Three spur gears in a row sit in a flat, greased room in a robot's aluminium wrist housing. The middle one needs a fixed axle. Heights count from the room's floor.
- The floor has a reamed hole, 12 mm in diameter and 15.5 mm deep.
- The gear runs on a 10 × 26 × 8 mm ball bearing, which must sit from 6 to 14 mm. Below it the gear has an inward lip of 22 mm bore.
- The bearing must not climb off, and the axle must not work its way out of the soft housing.
- A flat cover closes the room at 25 mm.
- Both meshes together push sideways with up to 2000 N at a height of 10 mm, in either direction.
- 1,500 a year.

The axle is one stepped pin, fixed at one end. Its shank is 12.03 mm, 0.03 larger than the hole, and is pressed in 15 mm deep. A 15 mm collar stands on the floor and ends at 6 mm. It passes through the gear's lip and carries the bearing's inner ring.

At the floor, 2000 × 10 bends the 12 mm shank at 118 MPa. Above the collar the 10 mm seat sees 2000 × 4, or 81 MPa. C45 takes both without hardening, as the balls run in the bearing and not on the pin.

A groove of 9.6 mm at 14 mm takes a standard circlip above the bearing. The pin then goes on to 24.5 mm. It needs that length only to stop 0.5 mm under the cover, which keeps it from creeping out.

It is turned from bar, and both seats are ground in one holding, so they run true to each other.

The part in FreeCAD (millimetres):

```python
"""Idler pin."""

import FreeCAD as App
import Part
from FreeCAD import Vector

EDGE = 0.5  # chamfer on turned edges
TIGHT = 0.03
EASY = 0.01
FORK_LEFT = (52, 100)
GEAR_FLOOR = 75
GEAR_ROOM, IDLER_SHANK = FORK_LEFT[1] - GEAR_FLOOR, 15
# Steps (diameter, from, to) along Z.
IDLER_PIN = [(12 + TIGHT, -IDLER_SHANK, 0), (15, 0, 6), (10 - EASY, 6, GEAR_ROOM - 0.5)]  # the gear cover keeps it in
IDLER_GROOVE = (9.6, 14, 15.1)  # DIN 471


def spun(points):
    """Revolves an outline of (radius, height) about Z."""
    corners = [Vector(r, 0, z) for r, z in points]
    face = Part.Face(Part.makePolygon(corners + corners[:1]))
    return face.revolve(Vector(0, 0, 0), Vector(0, 0, 1), 360)


def contour(steps):
    """(radius, height) along turned steps, with every standing corner chamfered."""
    points = []
    for k, (d, z0, z1) in enumerate(steps):
        before, after = ((d - steps[n][0]) / 2 > 2 * EDGE + EASY if 0 <= n < len(steps) else True for n in (k - 1, k + 1))
        points += [(d / 2 - EDGE, z0), (d / 2, z0 + EDGE)] if before else [(d / 2, z0)]
        points += [(d / 2, z1 - EDGE), (d / 2 - EDGE, z1)] if after else [(d / 2, z1)]
    return points


outside = contour(IDLER_PIN)
piece = spun(outside + [(0, outside[-1][1]), (0, outside[0][1])])

d, z0, z1 = IDLER_GROOVE
groove = spun([(d / 2, z0), (d, z0), (d, z1), (d / 2, z1)])

result = piece.cut(groove)
Part.show(result)
```
